Design the bend between a robot's elbow joint and its forearm, 500 a year, for 207 N m at the joint's peak, with wires passing through it. The joint's axis and the forearm's cross at right angles, and all sizes start there: the joint's flange, 113.9 across, sits 5 deep in a port whose face is 119 across and 49.5 up the joint's axis, held by twelve M5 screws on a 101 circle that reach 9 into the metal, and by a radial M2.5 locating screw. The forearm's tube, 76 across with a 69 bore 25 deep, ends 72 along its own axis and has four 3.1 mm holes 3.6 from its end for locking screws; outside there are dust, splashes and knocks.

The bend is hollow and narrows from 119 to 76 in a quarter turn. Milling it would waste most of a block, and a welded bend would warp. 500 a year is few for a metal die, so I cast it in sand in A356, round a core that rests in a print at each end.

The wall is 4.5 in the plane of each of the bend's sections. These stand askew to the skin on the outer side of the bend, where the metal is 4.1 thick at its thinnest. Behind the port it grows to a ring with an 86 mm bore, which leaves 16 mm under the recess's floor. The M5 threads, 12 deep, need that, with their drilled ends below them.

Toward the forearm a spigot 68.9 across and 24 long enters the tube and is bonded. Its bore is 58, so at the peak it sees 207 N m / 16,000 mm³ = 13 MPa. Four M3 threads run radially through its wall; their set screws stand out into the tube's holes and lock it. Port, spigot and threads are machined after casting.

CAD program (CadQuery, mm):

```python
"""Elbow."""

import math
import cadquery as cq

FOREARM_STEP = 121.5
BOND = 0.1
EDGE = 0.4  # lead-in
PITCH = {3: 0.5, 5: 0.8}
DRILL_POINT = 140
GAP, RECESS, FLANGE_T = 8, 5, 6  # spanner gap, depth of a port, keyhole flange
LOCATOR = 2.5
LOCATOR_SINK = 0.8

LARGE = dict(
    neck=119,
    rim=-64,  # the output end
    spigot=114,
    coupling=(5, 16, 101, tuple(range(15, 360, 30))),  # screw, length, circle, angles
)
FORE_TUBE = dict(d=76)
ELBOW_RISE, ELBOW_RUN, ELBOW_WALL, ELBOW_FULL = FOREARM_STEP - (GAP - LARGE["rim"]), 72, 4.5, 0.03
ELBOW_RING, ELBOW_SPIGOT, ELBOW_BORE = (86, 21), 24, 58
FORE_SEAT = 69
DOWEL_AT = 3.6
DOWEL_ANGLES = (45, 135, 225, 315)


def polar(radius, angle):
    return radius * math.cos(math.radians(angle)), radius * math.sin(math.radians(angle))


def circle_of(diameter, angles):
    return [polar(diameter / 2, a) for a in angles]


def round_piece(section, z=0):
    """Revolves a half section about Z."""
    return cq.Workplane("XZ", origin=(0, 0, z)).polyline(section).close().revolve(360, (0, 0, 0), (0, 1, 0))


def elbow_bend(wall=0):
    """Round sections that fan through a quarter turn and narrow from the port to the tube."""
    big, small, sections = LARGE["neck"] / 2, FORE_TUBE["d"] / 2, []
    for turn in range(0, 91, 15):
        c, s = polar(1, turn)
        full = 1 + ELBOW_FULL * (2 * s * c) ** 2
        inner = cq.Vector(ELBOW_RUN - (ELBOW_RUN - big) * c, 0, ELBOW_RISE - (ELBOW_RISE - small) * s)
        outer = cq.Vector(ELBOW_RUN - (ELBOW_RUN + big) * c * full, 0, ELBOW_RISE - (ELBOW_RISE + small) * s * full)
        across = inner - outer
        plane = cq.Plane((inner + outer) * 0.5, xDir=across * -1, normal=across.cross(cq.Vector(0, -1, 0)))
        sections.append(cq.Workplane(plane).circle(across.Length / 2 - wall).val())
    return cq.Workplane(obj=cq.Solid.makeLoft(sections))


def elbow_room(prints=1):
    """The cored way, which leaves a ring of metal for the coupling screws"""
    bore, deep = ELBOW_RING
    size = 300
    limits = cq.Workplane("XY").box(size, size, size).translate(
        (ELBOW_RUN - 6 - size / 2, 0, ELBOW_RISE - deep - size / 2))
    port_bore = (
        cq.Workplane("XY", origin=(0, 0, ELBOW_RISE - deep - 1))
        .circle(bore / 2).extrude(deep + 1 + prints)
    )
    tube_bore = (
        cq.Workplane("YZ", origin=(ELBOW_RUN - 20, 0, 0))
        .circle(ELBOW_BORE / 2).extrude(20 + ELBOW_SPIGOT + prints)
    )
    return elbow_bend(ELBOW_WALL).intersect(limits).union(port_bore).union(tube_bore)


seat = (FORE_SEAT - BOND) / 2
spigot = (
    cq.Workplane("YZ", origin=(ELBOW_RUN, 0, 0))
    .circle(seat).extrude(ELBOW_SPIGOT)
    .faces(">X").edges().chamfer(EDGE)
)
radius = LARGE["spigot"] / 2
port_recess = round_piece(
    [(0, -RECESS), (radius, -RECESS), (radius, -EDGE), (radius + EDGE, 0), (0, 0)], ELBOW_RISE)
elbow = elbow_bend().union(spigot).cut(elbow_room()).cut(port_recess)

# tube screws
for angle in DOWEL_ANGLES:
    y, z = polar(1, angle)
    mouth = cq.Plane(
        (ELBOW_RUN + DOWEL_AT, y * FORE_SEAT / 2, z * FORE_SEAT / 2), xDir=(1, 0, 0), normal=(0, y, z))
    elbow = elbow.cut(cq.Workplane(mouth).circle(3 / 2).extrude(-6.5))

# coupling screws
screw, length, circle, angles = LARGE["coupling"]
depth = length - FLANGE_T + 2
core = round(screw - PITCH[screw], 2)
drilled = depth + 1.6 * PITCH[screw]
tip = core / 2 / math.tan(math.radians(DRILL_POINT / 2))
bit = round_piece([
    (0, 0), (screw / 2, 0), (screw / 2, -depth), (core / 2, -depth), (core / 2, -drilled), (0, -drilled - tip)])
for x, y in circle_of(circle, angles):
    elbow = elbow.cut(bit.translate((x, y, ELBOW_RISE - RECESS)))

# locating screw
lip = cq.Workplane("XZ", origin=(0, -LARGE["neck"] / 2 - EDGE, ELBOW_RISE - RECESS / 2))
elbow = elbow.cut(lip.circle(5.5 / 2).extrude(-LOCATOR_SINK - EDGE))
elbow = elbow.cut(lip.circle((LOCATOR + 0.1) / 2).extrude(-3.5))

result = elbow
```
